Each pole of a ship's circuit breaker draws its arc on a separate tip above the main contacts, and a block has to join that tip to the fixed copper bar below; with three poles and 1,000 breakers a year, 3,000 are needed. Measured from the middle of the bar's upper front edge, the bar offers a flat 76 mm wide and 16 mm deep, the tip's back, 16 mm wide and 12 mm high, lies in the plane of the bar's front with its centre 18 mm up, and the pole housing's wall stands 17 mm behind, or 16.1 mm when the two shims that set the bar's place are left out. A steel arc runner lies on top, with a 5.5 mm hole 11 mm behind the front; the moving contact presses the tip with about 70 N, and up to 100 kA flow for some 10 ms while hot gas passes.

The short circuit lasts only milliseconds here, so the section need not be large, but the joints must be sound. Drawn copper bar of 20 × 16 mm has 320 mm². At 100 kA it carries 313 A/mm², which warms it by about 5 K in 10 ms.

The bar's section is already the block's plan, so it is just sawn to 26 mm and tapped. Its 20 mm width gives the 16 mm tip a margin of 2 mm on each side, and its height ends 2 mm above the tip. The depth of 16 mm fills the conductor's flat and stays 1 mm off the housing. With the shims left out only 0.1 mm remains, so the block must be brazed with its back no further rearward than the flat's, or it would hold the bar off its seat. The whole underside is brazed to the conductor, and the tip to the front, so no screwed joint lies between the tip and the bar.

The arc wears the runner, so that is screwed on. Its M5 thread is 12 mm deep, 11 mm behind the front, and leaves 8.5 mm of copper behind the tip. The block is silvered together with the conductor.

The model, in FreeCAD:

```python
"""Arcing block."""

import FreeCAD as App
import Part
from FreeCAD import Vector

PITCH = {3: 0.5, 4: 0.7, 5: 0.8, 6: 1, 8: 1.25, 10: 1.5, 16: 4}  # 16: a trapezoidal thread, not used here
CORE = {3: 2.5, 4: 3.3, 5: 4.2, 6: 5, 8: 6.8, 10: 8.5}
ARCING_BLOCK_H = 26
RUNNER_SCREW_Y = 11


def blind_thread(start, end, d, x, y):
    """Tapped from start to end; the core hole runs on for the tap's lead."""
    down = Vector(0, 0, -1)
    thread = Part.makeCylinder(d / 2, start - end, Vector(x, y, start), down)
    core = Part.makeCylinder(CORE[d] / 2, start - end + 2 * PITCH[d], Vector(x, y, start), down)
    return thread.fuse(core)


block = Part.makeBox(20, 16, ARCING_BLOCK_H, Vector(-10, 0, 0))
result = block.cut(blind_thread(ARCING_BLOCK_H, ARCING_BLOCK_H - 12, 5, 0, RUNNER_SCREW_Y)).removeSplitter()

Part.show(result)
```
